This slide carries one finger of a pneumatic gripper, 8 mm outward and back. Datum: the gripper's axis at the guide floor, X outward, Z up.
- Housing: T-channel 22 wide, 11 high, mouth 12, all before a hard coat that adds 0.0125 to each face, ending at X 48; a thin sheet covers the mouth at Z 17 up to X 17.
- Drive: a 45° hook. Square from a line through the axis at Z 10, its body is 11.4 wide below 0, its web 5 wide, its head 11.4 wide from 3.3 to 7.3.
- Finger: foot on a face at Z 14.5 from X 18 outward, M5 screws at X 24 and 40, with 8 mm sleeves that stay in the jaw.
- Switch: looks up at X 43. A cam 8.8 wide and 3.5 high hangs under the jaw on an M2.5 screw at X 45.5.

The finger brings about 180 N, 158 mm above the guide's middle and 116 mm to the side. Greased, some dirt. We need 200 a year.

The finger's long lever presses the foot hard on its corners, so length and hardness matter most. The foot runs from X 1 to X 48, 47 mm, and measures 21.94 x 10.94 mm, 0.03 mm off each channel face before the housing is hard-coated. The coat leaves 0.035 mm of play in all, across and in height. I mill it soft in 16MnCr5, case harden it to 59 HRC, then grind guide, finger pad, sleeve seats and slot.

The slanted slot takes the hook with 0.025 mm to each side of its head. It is 13 mm wide there, more than the 11.6 mm neck with its radii. Its sharp corners therefore run out on the flat shoulders and not in the neck's root.

At the inner end a nose rises to Z 16.6, just under the sheet, and shuts the mouth against dirt. A groove across the sole holds grease. Beneath the outer end an open slot, 9 mm wide and 3.8 mm deep, takes the cam. The sleeve seats are 7.96 mm, so the sleeves stay put when fingers are changed.

CAD program (CadQuery, mm):

```python
"""Base jaw."""

import math
import cadquery as cq

DRILL_POINT = 140
LEAD_IN = 0.3


class Bore:
    """A drilled hole, with the thread (size, depth) and the counterbore (diameter, depth) at its mouth."""

    def __init__(self, d, depth, tap=None, seat=None, lead=LEAD_IN):
        self.d, self.depth, self.tap, self.seat, self.lead = d, depth, tap, seat, lead


LENGTH = 96
WIDTH = 42
SLEEVE_SEAT = 2
SLEEVE_TIGHT = 7.96
FLOOR_Z, GUIDE_WIDTH, GUIDE_HEIGHT, MOUTH_WIDTH = 32, 22, 11, 12
GUIDE_PLAY = 0.03  # off each face of the foot, which is ground to suit its hard-coated housing: 0.035 of play in all
GUIDE_EDGE = 0.5  # chamfers of foot and lips, the jaw's lead-in and the radius at its neck
HOOK_PLAY, SIDE_GAP = 0.025, 0.2
NECK_WIDTH = MOUTH_WIDTH - 2 * SIDE_GAP
WEDGE_HEIGHT = 10
WEDGE_WIDTH = 11.4
WEDGE_WEB = 5
WEDGE_ANGLE, APEX_Z, HOOK_FROM, HOOK_TO = 45, 42, 3.3, 7.3
HOOK_ROOT_R = 0.5
SLOT_WIDTH, LIP_OPENING = WEDGE_WIDTH + 2 * SIDE_GAP, WEDGE_WEB + 2 * (HOOK_ROOT_R + SIDE_GAP)
HOOK_ROOM = 13  # wider than the jaw's neck with its radii, so that the slot's corners run out on the flat shoulders
JAW_TOP_Z = 46.5  # under the housing's top: the finger's tenon reaches down between the lips
JAW_INNER, JAW_NOSE_X, JAW_PAD_X, JAW_NOSE_Z = 1, 5, 18, 48.6  # the raised nose shuts the mouth under the cover sheet
JAW_SCREWS_X = (24, 40)
GREASE_X, GREASE_WIDTH, GREASE_DEPTH = 15.5, 3, 1
JAW_TAP = Bore(4.2, JAW_TOP_Z - FLOOR_Z, tap=(5, 12.5), seat=(SLEEVE_TIGHT, SLEEVE_SEAT))
CAM_SLOT_X, CAM_SLOT_WIDTH, CAM_SLOT_DEPTH, CAM_SLOT_R = 29, 9, 3.8, 3.2
CAM_SCREW_X = 45.5  # beyond the housing's end when the jaws are open, where a key reaches it
CAM_TAP = Bore(2.05, 4.6, tap=(2.5, 3.7), lead=0)


def turned(profile):
    """A solid of revolution about Z through (radius, z)."""
    return cq.Workplane("XZ").polyline(profile).close().revolve(360, (0, 0), (0, 1))


def drill(bore):
    """The cutter for a Bore that runs down from the origin."""
    steps = [s for s in (bore.seat, bore.tap) if s]
    if not steps or bore.depth > steps[-1][1]:
        steps.append((bore.d, bore.depth))
    profile, z = [(0, 0)], -bore.lead
    if bore.lead:
        profile.append((steps[0][0] / 2 + bore.lead, 0))
    for d, depth in steps:
        profile += [(d / 2, z), (d / 2, -depth)]
        z = -depth
    profile.append((0, z - bore.d / 2 / math.tan(math.radians(DRILL_POINT / 2))))
    return turned(profile)


def both_sides(side):
    """The points of one side and of its mirror image."""
    return side + [(-u, v) for u, v in reversed(side)]


JAW_FLANK, JAW_SOLE, JAW_SHOULDER = GUIDE_WIDTH / 2 - GUIDE_PLAY, GUIDE_PLAY, GUIDE_HEIGHT - GUIDE_PLAY
JAW_SIDE = [(JAW_FLANK - GUIDE_EDGE, JAW_SOLE), (JAW_FLANK, JAW_SOLE + GUIDE_EDGE), (JAW_FLANK, JAW_SHOULDER - GUIDE_EDGE),
            (JAW_FLANK - GUIDE_EDGE, JAW_SHOULDER), (NECK_WIDTH / 2, JAW_SHOULDER), (NECK_WIDTH / 2, JAW_NOSE_Z - FLOOR_Z)]


def slant(origin_z):
    """A plane through the wedge's apex, parallel to its hook; its X runs down the slope."""
    a = math.radians(WEDGE_ANGLE)
    return cq.Plane(origin=(0, 0, APEX_Z - origin_z), xDir=(math.sin(a), 0, -math.cos(a)),
                    normal=(math.cos(a), 0, math.sin(a)))


def jaw_lead(low, high):
    """(x, across) along the jaw between two of its faces, with the lead-in at its inner end."""
    return [(LENGTH / 2, low), (LENGTH / 2, high), (JAW_INNER + GUIDE_EDGE, high), (JAW_INNER, high - GUIDE_EDGE),
            (JAW_INNER, low + GUIDE_EDGE), (JAW_INNER + GUIDE_EDGE, low)]


top, nose, step = JAW_TOP_Z - FLOOR_Z, JAW_NOSE_Z - FLOOR_Z, JAW_PAD_X - GUIDE_EDGE
heel, _, *foot = jaw_lead(JAW_SOLE, JAW_SHOULDER)
side = [heel, (LENGTH / 2, top), (step, top), (step, nose), (JAW_NOSE_X, nose), (JAW_NOSE_X, JAW_SHOULDER), *foot]
neck_corners = cq.selectors.BoxSelector((0, -NECK_WIDTH / 2 - 0.1, JAW_SHOULDER - 0.1),
                                        (LENGTH / 2, NECK_WIDTH / 2 + 0.1, JAW_SHOULDER + 0.1))
part = (
    cq.Workplane("YZ").polyline(both_sides(JAW_SIDE)).close().extrude(LENGTH / 2)
    .edges("|X").edges(neck_corners).fillet(GUIDE_EDGE)
    .intersect(cq.Workplane("XZ").polyline(side).close().extrude(WIDTH / 2, both=True))
    .intersect(cq.Workplane("XY").polyline(jaw_lead(-JAW_FLANK, JAW_FLANK)).close().extrude(nose))
)

# Slanted T-slot: room for the wedge's prism, its web and its hook; the keyseat cutter leaves no corner radius
for width, start, end in ((SLOT_WIDTH, -WEDGE_HEIGHT, SIDE_GAP), (LIP_OPENING, 0, HOOK_TO),
                          (HOOK_ROOM, HOOK_FROM - HOOK_PLAY, HOOK_TO + HOOK_PLAY)):
    part = part.cut(cq.Workplane(slant(FLOOR_Z)).workplane(offset=start).rect(LENGTH, width).extrude(end - start))

# The grease groove across the sole also blunts the slot's lips where they run out
groove = (
    cq.Workplane("XY").box(GREASE_WIDTH, GUIDE_WIDTH, 2 * GREASE_DEPTH)
    .edges("|Y").fillet(HOOK_ROOT_R)
    .translate((GREASE_X, 0, 0))
)
part = part.cut(groove)

cam_slot = (
    cq.Workplane("XY").rect(LENGTH - 2 * CAM_SLOT_X, CAM_SLOT_WIDTH).extrude(CAM_SLOT_DEPTH)
    .edges("|Z").fillet(CAM_SLOT_R)
    .faces(">Z").edges().fillet(HOOK_ROOT_R)
    .translate((LENGTH / 2, 0, 0))
)
part = part.cut(cam_slot)
part = part.cut(drill(CAM_TAP).rotate((0, 0, 0), (1, 0, 0), 180).translate((CAM_SCREW_X, 0, CAM_SLOT_DEPTH)))
for x in JAW_SCREWS_X:
    part = part.cut(drill(JAW_TAP).translate((x, 0, top)))

result = part
```
